- End stop around a ball screw. The flat end of a carriage, with a hole 19 across for the screw, strikes it when the axis overruns with 15 kg at 500 mm/s.
- It sits on a flat metal plate, 42 x 34 mm, around a hole 19.5 across in a lip 1.3 thick. Behind the lip the hole widens to 21, and a bearing turns 7 mm below the seat. The hole's mouth has a 0.5 mm chamfer.
- Four M3 screws hold the plate, 16.3 mm from the screw's axis. Their counterbores, 6 across and 3.5 deep, open into the seat, and their heads lie 0.5 mm below it.
- The screw, 15 across, spins through it and must not touch.
- The carriage's face should meet it 13 mm from the seat.
- A grease elbow passes below, 18.7 mm from the screw's axis.
- It must go in and come out by hand, with the screw's far end free.
- Grease and dust are present. 300 a year.

A plain ring does this job, so it is turned from urethane rod (TPU) of 90 Shore A. At 300 a year that needs no mould.

The ring is 34 mm across, which leaves 1.7 mm over the grease elbow, and 13 mm long. Its 16 mm bore clears the screw by 0.5 mm all round, except in the neck. That leaves 707 mm² to take the blow. At an estimated 4 kN, still to be tested, this is about 6 MPa in the body of the ring, about 7 MPa where the carriage strikes it around its own hole, and about 8 MPa on the seat, where the hole and the four counterbores leave some 510 mm².

It holds itself, with no screws that the carriage could strike. A 19.9 mm neck is squeezed into the 19.5 mm hole, so the ring does not creep round with the screw. The squeeze closes the bore there to about 15.5 mm, which still clears the screw by about 0.25 mm. A 20.7 mm barb snaps behind the lip. The spigot is 2.8 mm long and stays more than 4 mm short of the bearing. Small chamfers at both ends ease it in and keep the struck edge from tearing.

CAD program (FreeCAD, mm):

```python
"""Drive bumper."""

import FreeCAD as App
import Part
from FreeCAD import Vector

LEAD_IN = 0.5  # chamfer of the barb's end and of the struck edge
BUMPER_BORE = 16
DRIVE_BUMPER_D, DRIVE_BUMPER_L = 34, 13
BUMPER_LIP_D = 19.5
NECK_D, NECK_L = BUMPER_LIP_D + 0.4, 1.5  # tight in the lip, against turning
BARB_D, SPIGOT_L = BUMPER_LIP_D + 1.2, 2.8  # snaps behind the lip
d = DRIVE_BUMPER_D
length = DRIVE_BUMPER_L

ring = Part.makeCylinder(d / 2, length)
neck = Part.makeCylinder(NECK_D / 2, NECK_L, Vector(0, 0, -NECK_L))
barb = Part.makeCylinder(BARB_D / 2, SPIGOT_L - NECK_L, Vector(0, 0, -SPIGOT_L))
ring = ring.multiFuse([neck, barb]).removeSplitter()

rims = [
    e
    for e in ring.Edges
    if abs(e.CenterOfMass.z + SPIGOT_L) < 1e-4 or abs(e.CenterOfMass.z - length) < 1e-4
]
ring = ring.makeChamfer(LEAD_IN, rims)

bore = Part.makeCylinder(BUMPER_BORE / 2, SPIGOT_L + length + 2, Vector(0, 0, -SPIGOT_L - 1))
result = ring.cut(bore)
Part.show(result)
```
